The middle leg of a walking toy rides on a crank pin. Something must steady its top, so that the circling pin makes the foot step. That is this link's job: it ties the leg's top to the fixed front axle.

- Front axle: steel pin, 1.2 across, 13 ahead of the crank axis at the same height (mm).
- Crank pin: throw 1.1; the leg pivots on it.
- Leg peg: 1.5 across, 5.8 above that pivot. The sole is 15.5 below it.
- With the crank pin straight ahead, the sole should be 3.4 ahead of the crank axis, and no further, to spare the front foot.
- Width for the link along the axle: 1.5, between the body's boss and the front leg.
- Up to 4 N along the link if the foot jams.
- Rocks about three times a second.
- 600,000 a year, for both sides of the toy.

Start from the foot. With the crank pin 1.1 mm ahead, the sole has 2.3 mm more to go, a lean of 8.5° on 15.5 mm. The peg then stands 12.76 mm behind the axle and 5.74 above it, so the eyes are √(12.76² + 5.74²) = 14.0 mm apart.

The two bores differ because the pegs do: 1.3 mm on the steel pin, where 0.1 mm of play is enough, and 1.65 mm on the moulded peg. The eyes round them are 3.8 and 4.1 mm across, which leaves more than 1.2 mm of wall at each.

A straight bar, 1.6 mm wide and 1.3 thick, joins them. At 4 N it sees little more than 2 MPa. The thickness leaves 0.2 mm in all along the axle.

It is moulded in acetal, which slides on both steel and ABS. The edges are rounded by 0.55 mm, and the two faces are the same, so one mould parted at mid-thickness serves both sides.

The part in build123d (millimetres):

```python
"""Guide link.

The origin is the centre of the front axle's eye, at mid-thickness; x runs along the link to the eye at the leg's peg.
"""

from math import atan2, degrees
from build123d import *

AXLE_X = 13  # front and rear axle from the crank
LEVER = 5.8  # from a leg's pivot up to its peg
GUIDE_LINK = 14
PLAY, MOULDED_PLAY = 0.1, 0.15  # between faces and on steel pins; on the diameter where plastic runs in plastic
LEAD_IN = 0.3
LINK_T, LINK_BAR, LINK_EDGE = 1.3, 1.6, 0.55
OBLONG_W, OBLONG_DROP, RELIEF_W = 4, 1.9, 1.1  # an oblong eye with a relief slot, which this link does not have
GUIDE_EYE, AXLE_EYE = 4.1, 3.8
PEG_D = 1.5
PIN_D = 1.2
ON_BASE = (Align.CENTER, Align.CENTER, Align.MIN)


def lead_in(z, d, way, depth=LEAD_IN):
    """The chamfer at the mouth of a bore; way is 1 if the bore runs up from there."""
    with BuildPart() as cone:
        with Locations(Location((0, 0, z), (0 if way > 0 else 180, 0, 0))):
            Cone(d / 2 + depth / 2, d / 2 - depth / 6, depth, align=ON_BASE)
    return cone.part


length = GUIDE_LINK
eye = AXLE_EYE
bore = PIN_D + PLAY
oblong = False

down = -90 - degrees(atan2(LEVER, AXLE_X))  # the way that an oblong eye would hang; it makes no difference to this round one
hang = Location((length, 0), down)
aim = (hang * Pos(OBLONG_DROP / 2 if oblong else 0, 0)).position
with BuildPart() as part:
    with BuildSketch() as outline:
        Circle(eye / 2)
        SlotCenterPoint(aim / 2, aim, LINK_BAR)
        with Locations(hang * Pos(OBLONG_DROP / 2 if oblong else 0, 0)):
            if oblong:
                SlotCenterToCenter(OBLONG_DROP, OBLONG_W)
            else:
                Circle(GUIDE_EYE / 2)
        bar = Axis((0, 0, 0), aim)
        corners = [v for v in outline.vertices() if abs(v.distance_to(Edge(bar)) - LINK_BAR / 2) < 1e-4]
        fillet(corners, 0.6)
    extrude(amount=LINK_T / 2, both=True)
    fillet(part.faces().filter_by(Plane.XY).edges(), LINK_EDGE)
    with BuildSketch():
        Circle(bore / 2)
        with Locations(hang):
            Circle((PEG_D + MOULDED_PLAY) / 2)
        if oblong:
            with Locations(hang * Pos(OBLONG_DROP / 2 + 0.15, 0)):
                SlotCenterToCenter(OBLONG_DROP + 0.3, RELIEF_W)
    extrude(amount=LINK_T, both=True, mode=Mode.SUBTRACT)
    for at, d in (((0, 0), bore), ((length, 0), PEG_D + MOULDED_PLAY)):
        with Locations(at):
            add([lead_in(s * LINK_T / 2, d, -s, LEAD_IN) for s in (1, -1)], mode=Mode.SUBTRACT)

result = part.part
```
